This part ties a quick-release exhaust clamp together and springs it open. Take the ring's centre as datum, with angles counted from a line parallel to the tightening bolt. Three stiff segments, 19 mm wide, lie inside it with their backs at 77 mm radius and a 4.9 mm flat along the middle. They span −53.5 to 60.5, 64.5 to 178.5 and 182.5 to 296.5 degrees, and are fixed to it permanently.

Two 10 mm pivot pins, parallel to the pipe, sit 31 mm either side of centre and 83.5 mm below it. Both must turn. One has a 10 mm stem pointing away from the other, and a 6.35 mm bolt opposite. The other sits between cheeks 22.6 mm apart.

Tightening draws the pins together, and its first 11 mm beds both on the third segment's back, before the full pull comes on. The pull between pins is 4.7 kN, at times 6.8 kN. Unlatched, the ends must spring about 50 mm apart. Expect 350 °C and salt. We need 50,000 a year.

It has to be a tie and a spring at once, so I use half-hard 301 stainless strip, 22 × 1 mm, which clears the 22.6 mm cheeks. Rolled to 110 mm radius and held at 77.5 mm, it carries 370 MPa of bending. The pull adds about 220 MPa at a weld dent, or 316 MPa at 6.8 kN. Cold, the sum stays under the 760 MPa yield. At 350 °C that yield drops by roughly a fifth, to about 600 MPa: 590 MPa at 4.7 kN barely passes, and 686 MPa at 6.8 kN doesn't. The skin then yields and the ring loses some of its spring, though the pull alone is no threat to the tie. The opening must be measured after a hot soak at 6.8 kN; if it falls short of 50 mm, the strip goes to three-quarter hard (930 MPa cold).

The straight ends bend further. Wrapped onto the ring, their skin stretches 0.5 / 77.5 = 0.65%, and up to twice that where the tail is welded on. That is past the 0.4% at yield, so they take a set at the first tightening. Half-hard 301 stretches over 10% before it breaks, so they don't crack.

Each end folds into a loop of 10.35 mm bore, giving the pins 0.35 mm of play. An 11 mm slot with round ends clears the stem and the bolt, and lets both pins reach the third segment's back. Two straps of 11 mm net width remain, together equal to the plain strip.

Three 4.5 mm spot welds hold each tail. If the outer strap takes half the pull, they see about 50 MPa in shear. Two more welds fix each segment, on its flat. On the third segment both sit at 190 and 209 degrees, because the band leaves the ring at about 221.

Slots and clipped corners are punched flat, before folding and rolling.

CAD program (FreeCAD, mm):

```python
"""Band. A hoop with a slotted loop at each end, about the ring's centre.

It is built at the brief's angles, then turned so that the first gap between retainers (the brief's segments), at 62.5 degrees, lies on +x. Other runs give it before its loops are closed."""

from math import atan2, cos, degrees, radians, sin, sqrt

import FreeCAD as App
import Part
from FreeCAD import Vector

GROOVE_R = 75.5
RETAINER_T = 1.5
FIRST_GAP = 62.5  # degrees from +x
BAND_T, BAND_W = 1, 22
PIVOT_X, PIVOT_Y = 31, -83.5  # middles of the two loops
LOOP_D, LOOP_OUT = 10.35, 1  # a loop's bore, and how far its middle stands outside the band's line
KINK, KINK_R = 15, 5  # the inner strap turns toward the ring
FLARE, FLARE_R = 28, 15  # the outer strap turns back onto the band
TAIL_END, TAIL_CLIP = 33, 2
LAP_GAP = 0.1  # drawn only to keep the two layers apart; the real tail is welded flat on the band
SLOT_W, SLOT_REACH = 11, 15  # reach: along each strap, from where it leaves the loop
WELD_D, WELD_DENT = 4.5, 0.1
TAIL_WELDS = [(21, -5), (21, 5), (28.5, 0)]  # behind the loop's middle, and across the band
HOOP_WELDS = [-30, 37, 88, 155, 190, 209]  # degrees from +x, two to a retainer
HOOP_R = GROOVE_R + RETAINER_T + BAND_T / 2
LOOP_R, KINK_MID, FLARE_MID = (LOOP_D + BAND_T) / 2, KINK_R + BAND_T / 2, FLARE_R + BAND_T / 2
LOOP_RUN = sqrt(PIVOT_X**2 + PIVOT_Y**2 - (HOOP_R + LOOP_OUT) ** 2)
HOOP_HALF = 90 - degrees(atan2(PIVOT_Y, PIVOT_X) + atan2(LOOP_RUN, HOOP_R + LOOP_OUT))
KINK_RAD, FLARE_RAD = radians(KINK), radians(FLARE)
INNER_L = (LOOP_R * cos(KINK_RAD) - KINK_MID * (1 - cos(KINK_RAD)) - LOOP_OUT) / sin(KINK_RAD)
OUTER_L = (LOOP_R * cos(FLARE_RAD) - FLARE_MID * (1 - cos(FLARE_RAD)) + LOOP_OUT - BAND_T - LAP_GAP) / sin(FLARE_RAD)
LAP_L = LOOP_RUN - (LOOP_R + KINK_MID) * sin(KINK_RAD) - INNER_L * cos(KINK_RAD)
TAIL_L = TAIL_END - (LOOP_R + FLARE_MID) * sin(FLARE_RAD) - OUTER_L * cos(FLARE_RAD)
LOOP_ANGLE = 180 + KINK + FLARE
BAND_END = [  # length and turn of lap, kink, inner strap, loop, outer strap, flare and tail
    (LAP_L, 0), (KINK_MID * KINK_RAD, -KINK), (INNER_L, 0), (LOOP_R * radians(LOOP_ANGLE), LOOP_ANGLE),
    (OUTER_L, 0), (FLARE_MID * FLARE_RAD, -FLARE), (TAIL_L, 0)]

ORIGIN, UP = Vector(0, 0, 0), Vector(0, 0, 1)


def on_band(edge, at, z=0):
    """The plane that touches the band's middle line at a point: x runs along the band, y across it."""
    parameter = edge.FirstParameter + at * (edge.LastParameter - edge.FirstParameter)
    way = edge.tangentAt(parameter)
    return App.Placement(edge.valueAt(parameter) + Vector(0, 0, z), App.Rotation(way, UP, way.cross(UP), "ZXY"))


def strip(pieces, thickness, width):
    """A strip about a middle line, given as edges with the start and end of the part to follow."""

    def beside(edge, at, offset):
        return on_band(edge, at).multVec(Vector(0, 0, offset))

    def follow(edge, start, end, offset):
        points = [beside(edge, at, offset) for at in (start, (start + end) / 2, end)]
        if isinstance(edge.Curve, Part.Line):
            return Part.LineSegment(points[0], points[2]).toShape()
        return Part.Arc(*points).toShape()

    def cap(edge, at, offset):
        return Part.LineSegment(beside(edge, at, offset), beside(edge, at, -offset)).toShape()

    first, last = pieces[0], pieces[-1]
    outline = [follow(edge, start, end, thickness / 2) for edge, start, end in pieces]
    outline.append(cap(last[0], last[2], thickness / 2))
    outline += [follow(edge, end, start, -thickness / 2) for edge, start, end in reversed(pieces)]
    outline.append(cap(first[0], first[1], -thickness / 2))
    face = Part.Face(Part.Wire(outline))
    return face.translated(Vector(0, 0, -width / 2)).extrude(Vector(0, 0, width))


def disc(plane, offset, diameter, height):
    """A cylinder with its middle at an offset from a plane."""
    cylinder = Part.makeCylinder(diameter / 2, height)
    cylinder.Placement = plane * App.Placement(Vector(0, 0, offset - height / 2), App.Rotation())
    return cylinder


def chord(way, length, turn):
    """From the start of an arc to its end, for a first direction, a length and a turn in degrees."""
    half = radians(turn) / 2
    left = UP.cross(way)
    return (way * cos(half) + left * sin(half)) * (length * sin(half) / half)


runs = BAND_END

# the hoop, from end to end over the top
hoop_x, hoop_y = HOOP_R * sin(radians(HOOP_HALF)), HOOP_R * cos(radians(HOOP_HALF))
hoop_line = Part.Arc(Vector(-hoop_x, hoop_y, 0), Vector(0, HOOP_R, 0), Vector(hoop_x, hoop_y, 0)).toShape()
hoop = strip([(hoop_line, 0, 1)], BAND_T, BAND_W)

# the middle line of one end, from the hoop to the end of the tail
path = []
at, way = hoop_line.valueAt(hoop_line.LastParameter), hoop_line.tangentAt(hoop_line.LastParameter)
for length, turn in runs:
    if turn:
        middle = at + chord(way, length / 2, turn / 2)
        edge = Part.Arc(at, middle, at + chord(way, length, turn)).toShape()
    else:
        edge = Part.LineSegment(at, at + way * length).toShape()
    path.append(edge)
    at, way = edge.valueAt(edge.LastParameter), edge.tangentAt(edge.LastParameter)
inner, loop, outer, flare, tail = path[-5:]

band = strip([(edge, 0, 1) for edge in path], BAND_T, BAND_W)
tail_corners = [Vector(at.x, at.y, z) for z in (-BAND_W / 2, BAND_W / 2)]
band = band.makeChamfer(
    TAIL_CLIP,
    [min(band.Edges, key=lambda edge: edge.CenterOfMass.distanceToPoint(corner)) for corner in tail_corners],
)

# the slot: square through the loop, with a round end in each strap
straight = SLOT_REACH - SLOT_W / 2
start, end = 1 - straight / INNER_L, (straight - OUTER_L) / flare.Length
half_turn = App.Placement(ORIGIN, App.Rotation(UP, 180))  # the two round ends face opposite ways
band = band.cut(strip([(inner, start, 1), (loop, 0, 1), (outer, 0, 1), (flare, 0, end)], 1.2 * BAND_T, SLOT_W))
band = band.cut(disc(on_band(inner, start), 0, SLOT_W, 2 * BAND_T))
band = band.cut(disc(on_band(flare, end) * half_turn, 0.4 * BAND_T, SLOT_W, 2 * BAND_T))

if runs == BAND_END:  # spot welds: a nugget across the lap, and the electrode's dent
    spots = [on_band(tail, 1 - (TAIL_END - behind) / TAIL_L, z) for behind, z in TAIL_WELDS]
    for spot in spots:
        band = band.fuse(disc(spot, -(BAND_T + LAP_GAP) / 2, WELD_D, BAND_T))
    for spot in spots:
        band = band.cut(disc(spot, BAND_T / 2, WELD_D, 2 * WELD_DENT))

if runs == BAND_END:  # dents of the welds that hold the retainers
    outward = App.Placement(ORIGIN, App.Rotation(Vector(0, 1, 0), 90))
    dent = disc(outward, HOOP_R + BAND_T / 2, WELD_D, 2 * WELD_DENT)
    for angle in HOOP_WELDS:
        hoop = hoop.cut(dent.rotated(ORIGIN, UP, angle))

band = hoop.fuse(band).fuse(band.mirror(ORIGIN, Vector(1, 0, 0))).removeSplitter()

result = band.rotated(ORIGIN, UP, -FIRST_GAP)
Part.show(result)
```
